- Last turning link of a welding arm: carries the tool and is driven by a ring gear.
- Datum: its own axis, z = 0 at the wrist's bend axis; the tool face is at z = −125.
- Tool face to ISO 9409-1-50-4-M6.
- Two angular-contact bearings, 40 × 52 × 7, from z = −98 to −91 and −65 to −58; preload must be adjustable.
- Ring gear: 35 mm bore, from z = −58 to −12, pressed on and secured.
- Lip seals: 45 mm shaft at z = −108 to −101, 30 mm shaft at z = 21 to 28.
- The nose round the lower seal ends at z = −108.
- A clear way of at least 20 mm for lines of other tools.
- Load: 6 kg centred 50 mm before the face; 23 N·m peak; 105 rpm.
- Needs a visible zero mark. 40 a year, in grease inside and spatter outside.

Diameters fall in steps from the tool face upward, 63, 45, 40, 35 and 30 mm, so seal, bearings and gear all slide on from the top. The spindle is turned from 42CrMo4, and its seats and both seals' lands are ground.

The bearing seat is 0.012 mm over 40. It ends 0.5 mm below the upper ring's top, and a shim in that step sets how far the gear squeezes the bearings together. The gear's seat is 0.08 mm oversize, with a circlip groove above as a safeguard. At 23 N·m the 35 mm section sees about 4 N/mm².

A 24 mm bore runs right through and leaves a 3 mm wall under the upper seal, above the gear, where no drive torque passes.

The flange is 15 mm thick and clears the nose by 2 mm. Its M6 holes are drilled 12 mm deep, so they stay blind and no screw can reach the lower seal behind them. A small drilled dot on the rim is the zero mark.

CAD program (CadQuery, mm):

```python
"""Tool spindle."""

import math
import cadquery as cq

PITCH = {3: 0.5, 4: 0.7, 5: 0.8, 6: 1, 8: 1.25, 10: 1.5, 12: 1.75, 16: 2, 20: 2.5}  # ISO 261
TOOL_DOWEL = 6
LEAD_IN = 0.5  # chamfer on seats and spigots
TIGHT = 0.04  # on the diameter of a press fit
BEARING_GRIP = {8: 0.006, 10: 0.007, 40: 0.012}  # k5 seats, by bore


def polar(radius, angle, centre=(0, 0)):
    return centre[0] + radius * math.cos(math.radians(angle)), centre[1] + radius * math.sin(math.radians(angle))


def ring(diameter, count, start=0.0, centre=(0, 0)):
    return [polar(diameter / 2, start + 360 * k / count, centre) for k in range(count)]


def chamfered(*profile):
    """An anticlockwise turning profile (radius, height) with a lead-in on every outside corner."""
    out = []
    for before, here, after in zip(profile[-1:] + profile, profile, profile[1:] + profile[:1]):
        a, b = cq.Vector(*before) - cq.Vector(*here), cq.Vector(*after) - cq.Vector(*here)
        if here[0] and a.cross(b).z < 0 and abs(a.dot(b)) < 1e-6:
            out += [(cq.Vector(*here) + side.normalized() * LEAD_IN).toTuple()[:2] for side in (a, b)]
        else:
            out.append(here)
    return out


def make_ring(inside, outside, width):
    """A plain ring standing on z = 0; here it is cut away to leave the circlip's groove."""
    return cq.Workplane("XY").circle(outside / 2).circle(inside / 2).extrude(width)


ZERO_DOT = (3, 1.5)  # a zero mark on a turned piece: drill and depth
WRIST_DROP = 125
WRIST_TOP = 28
WRIST_LOW = -68
NOSE_SEAL = (45, 62, 7)
TWIST_BEARING = (40, 52, 7)
PRELOAD_SHIM = (35.2, 40, 0.5)
NOSE_TOP = WRIST_LOW + 10
NOSE_LOW = -108
LOWER_BEARING, TOOL_BACK = NOSE_LOW + NOSE_SEAL[2] + 3, NOSE_LOW - 2
TOOL_R, TOOL_RECESS, TOOL_BOLTS, TOOL_PIN = 31.5, (31.5, 6), ring(50, 4, 45), [(25, 0)]  # ISO 9409-1-50-4-M6
TOOL_TAPPED, TOOL_DRILLED = 10.5, 12  # depths of its threads
TOOL_BORE, CROWN_BORE, CROWN_TOP = 24, 35, -12
CROWN_CLIP = {"groove": 33, "slot": 1.6}  # DIN 471
SPINDLE_SEAT = (TWIST_BEARING[0] + BEARING_GRIP[TWIST_BEARING[0]]) / 2
CROWN_SEAT, CROWN_STEP, SEAL_LAND = (CROWN_BORE + 2 * TIGHT) / 2, NOSE_TOP - PRELOAD_SHIM[2], NOSE_SEAL[0] / 2
SPINDLE_PROFILE = chamfered((TOOL_RECESS[0] / 2, -WRIST_DROP), (TOOL_R, -WRIST_DROP), (TOOL_R, TOOL_BACK), (SEAL_LAND, TOOL_BACK), (SEAL_LAND, LOWER_BEARING - 3),
                            (SEAL_LAND - 1, LOWER_BEARING), (SPINDLE_SEAT, LOWER_BEARING), (SPINDLE_SEAT, CROWN_STEP), (CROWN_SEAT, CROWN_STEP),
                            (CROWN_SEAT, CROWN_TOP + 6), (15, CROWN_TOP + 6), (15, WRIST_TOP + 1), (TOOL_BORE / 2, WRIST_TOP + 1),
                            (TOOL_BORE / 2, TOOL_RECESS[1] - WRIST_DROP), (TOOL_RECESS[0] / 2, TOOL_RECESS[1] - WRIST_DROP))

groove = make_ring(CROWN_CLIP["groove"], CROWN_BORE + 2, CROWN_CLIP["slot"])
tool_face = cq.Workplane("XY", origin=(0, 0, -WRIST_DROP))
zero_mark = cq.Workplane("XZ", origin=(0, TOOL_R, TOOL_BACK - 5)).circle(ZERO_DOT[0] / 2).extrude(ZERO_DOT[1])
spindle = (
    cq.Workplane("XZ")
    .polyline(SPINDLE_PROFILE)
    .close()
    .revolve(360, (0, 0, 0), (0, 1, 0))
    .cut(groove.translate((0, 0, CROWN_TOP)))
    .cut(tool_face.pushPoints(TOOL_BOLTS).circle(6 / 2).extrude(TOOL_TAPPED))
    .cut(tool_face.pushPoints(TOOL_BOLTS).circle((6 - PITCH[6]) / 2).extrude(TOOL_DRILLED))
    .cut(tool_face.pushPoints(TOOL_PIN).circle(TOOL_DOWEL / 2).extrude(9))
    .cut(zero_mark)
)

result = spindle
```
